A drone's ball camera tilts between the two cheeks of a fork. A motor on the right drives and locates it; this part is the plain pivot on the left.

Measure inward from the cheek's outer face, along the tilt axis.
- Cheek: 5 mm thick, with a 10.5 mm hole on the axis and two M3 threads 10 mm to either side of it.
- Bearing: 8 mm bore, 5 mm wide, between 6 and 11 mm. It turns with the ball.
- Width varies from ball to ball by up to 0.5 mm, and grows with heat. The pivot must never press on the bearing sideways.
- Load: half of a 0.45 kg ball at 3 g, 7 N.
- The ball is already in the fork when this part goes in, from outside.
- A domed cover leaves 12 mm outside the cheek.
- Rain can reach it. 120 needed yearly.

The motor already locates the ball, so a second fixed end would strain both bearings. The axle therefore guides the bearing in radius only, and lets it float along the journal.

The journal is 7.98 mm, a sliding fit in the 8 mm bore, and ends level with the bearing's inner face. The shoulder stops at 5.2 mm, 0.8 mm short of the bearing, which is more than the 0.5 mm of variation. A 0.4 mm chamfer at the tip finds the bore when the axle is pushed in from outside.

The shoulder, 10.4 mm across, centres the axle in the cheek's hole. A flange of 28 x 2 mm seats on the cheek and has two 3.2 mm holes for M3 screws.

The load hardly matters: 7 N at 3.3 mm from the shoulder is 23 N mm, under 1 MPa in the journal. Stainless 303 is chosen because it stays free of rust with no coating on the fit, and turns well. Journal, shoulder and flange are cut in one chucking, so they run true to each other.

CAD program (CadQuery, mm):

```python
"""Idler axle. The bearing floats on its journal, so that the tilt motor alone locates the ball. z from the cheek's outer face, outward: the brief's
depths are negative here."""

import cadquery as cq

SNUG = 3.2  # close clearance for M3 and 2.9 screws
SHAFT_D = 8
BEARING_W = 5
SPACER_D = 10.4
RUN_GAP = 1
DRUM = 54.5
CHEEK_IN = DRUM + RUN_GAP
YOKE_T = 5
AXLE_PCD = 20
AXLE_SEAT = CHEEK_IN + YOKE_T
AXLE_FLANGE = (28, 2)
AXLE_FLOAT = 0.8

step, r, (flange, thick) = DRUM - AXLE_SEAT, SHAFT_D / 2 - 0.01, AXLE_FLANGE
axle = (
    cq.Workplane("XZ")
    .polyline([(0, step - BEARING_W), (r - 0.4, step - BEARING_W), (r, step - BEARING_W + 0.4), (r, step + AXLE_FLOAT),
               (SPACER_D / 2, step + AXLE_FLOAT), (SPACER_D / 2, 0), (flange / 2, 0), (flange / 2, thick), (0, thick)])
    .close()
    .revolve(360, (0, 0, 0), (0, 1, 0))
    .faces(">Z")
    .workplane(origin=(0, 0, 0))
    .polarArray(AXLE_PCD / 2, 0, 360, 2)
    .hole(SNUG, thick)
)

result = axle
```
